On the top deck of a pod cart, a guard runs along each side to stop a displaced 10 kg wafer pod. It sits on a 30 mm wide rail, flush with its outer face. Positions run rearward from the frame's front face. A 2 mm cover plate, 25 × 40 mm, occupies the first 2 mm and closes the guard's front. At the rear the guard turns a right-angled corner into a hollow rear guard, 25 mm wide and 40 mm high, with the outer corner at 630 mm. The pod's seating pins rise 40 mm above the rail. Air in the guard must escape through the rear guard during joining, and no opening may remain afterwards. The cart is wiped with isopropanol and deionised water. 400 pieces a year.

The section follows the rear guard it joins: 25 × 40 × 1.5 box tube in 304. The 40 mm height also brings it level with the pin tips, so it meets a pod that has come down beside them.

The two ends differ. The rear is mitred at 45°, so the two tubes meet wall to wall and their bores connect. That makes a breather hole in this piece unnecessary. The front is sawn square and stops 2 mm short of the frame's face, which leaves room for the cover plate to finish flush. The longest side is therefore 630 − 2 = 628 mm.

The tube is symmetrical about its mid-height and has no holes, so one blank serves both sides of the cart when turned over. Sawing needs only a stop and a 45° setting.

The part in build123d (millimetres):

```python
"""Upper side rim."""

from build123d import *

WIDTH, DEPTH = 680, 630
TUBE, CORNER = 30, 2
WALL = 1.5
LOWER_DECK, UPPER_DECK = 230, 680  # top of the rails, level with the mats
RIM_W, RIM_H = 25, 40  # both decks; as high as the pins, so that a displaced pod meets them
CROSS, CROSS_HOLE = 20, 12.3  # a tube under each row of pins
VENT = 3
SHEET = 2
FOOT_T = 4
HANDLE_SPAN = 510
POD_Y = -40  # the wafers' axis; the one pin pattern of SEMI E57 serves both decks
PIN_X, PIN_DOOR_Y, PIN_BACK_Y = 115, 80, -120
CASTOR_H = 145
LEG_X = (WIDTH - TUBE) / 2
INNER_W, INNER_D = WIDTH - 2 * TUBE, DEPTH - 2 * TUBE
LEG_FOOT = CASTOR_H + FOOT_T
LEG_L = UPPER_DECK - TUBE - LEG_FOOT
TOP, UNDER, INNER, OUTER = 0, 180, -90, 90
TO_RIM = [(0, 0, VENT, TOP)]
TO_RAIL = [(0, (RIM_W - TUBE) / 2, VENT, UNDER)]
TO_CROSS = [(POD_Y + y, 0, VENT, INNER) for y in (PIN_BACK_Y, PIN_DOOR_Y)]
TO_LEGS = [(side * (LEG_X - TUBE / 4), 0, VENT, UNDER) for side in (-1, 1)]
TO_HANDLE = [(side * HANDLE_SPAN / 2, 0, VENT, OUTER) for side in (-1, 1)]
TO_LOWER_RAILS = [(LEG_FOOT + LEG_L / 2 - LOWER_DECK + TUBE / 2, 0, VENT, wall) for wall in (TOP, INNER)]
TO_AIR = [(0, 0, VENT, UNDER)]
TUBES = {
    "leg": (LEG_L, TUBE, TUBE, (), TO_LOWER_RAILS),
    "top_front_rail": (WIDTH, TUBE, TUBE, (-1, 1), []),
    "top_side_rail": (DEPTH, TUBE, TUBE, (-1, 1), TO_CROSS),
    "top_rear_rail": (WIDTH, TUBE, TUBE, (-1, 1), TO_RIM + TO_LEGS + TO_HANDLE),
    "lower_front_rail": (INNER_W, TUBE, TUBE, (), []),
    "lower_side_rail": (INNER_D, TUBE, TUBE, (), TO_RIM + TO_CROSS + TO_AIR),
    "lower_rear_rail": (INNER_W, TUBE, TUBE, (), TO_RIM),
    "front_cross_member": (INNER_W, CROSS, CROSS, (), [(0, 0, CROSS_HOLE, wall) for wall in (TOP, UNDER)]),
    "rear_cross_member": (INNER_W, CROSS, CROSS, (), [(x, 0, CROSS_HOLE, wall) for wall in (TOP, UNDER) for x in (-PIN_X, PIN_X)]),
    "lower_side_rim": (INNER_D, RIM_W, RIM_H, (), TO_RAIL),
    "lower_rear_rim": (INNER_W, RIM_W, RIM_H, (), TO_RAIL),
    "upper_side_rim": (DEPTH - SHEET, RIM_W, RIM_H, (1,), []),
    "upper_rear_rim": (WIDTH, RIM_W, RIM_H, (-1, 1), TO_RAIL),
}


def on_wall(w, h, along, across, wall):
    """A place on a box tube's outside, with z pointing out."""
    return Rot(X=wall) * Pos(along, across, (h if wall in (TOP, UNDER) else w) / 2)


def box_tube(length, w, h, mitred, holes):
    """Along x, about its middle; mitres leave the outer face, at -y, longest."""
    with BuildPart() as tube:
        with BuildSketch(Plane.YZ):
            RectangleRounded(w, h, CORNER)
            RectangleRounded(w - 2 * WALL, h - 2 * WALL, CORNER - WALL, mode=Mode.SUBTRACT)
        extrude(amount=length / 2, both=True)
        for end in mitred:
            split(bisect_by=Plane((end * length / 2, -w / 2, 0), z_dir=(-end, -1, 0)))
        for along, across, d, wall in holes:
            with Locations(on_wall(w, h, along, across, wall)):
                Cylinder(d / 2, 4 * WALL, mode=Mode.SUBTRACT)
    return tube.part


result = box_tube(*TUBES['upper_side_rim'])
```
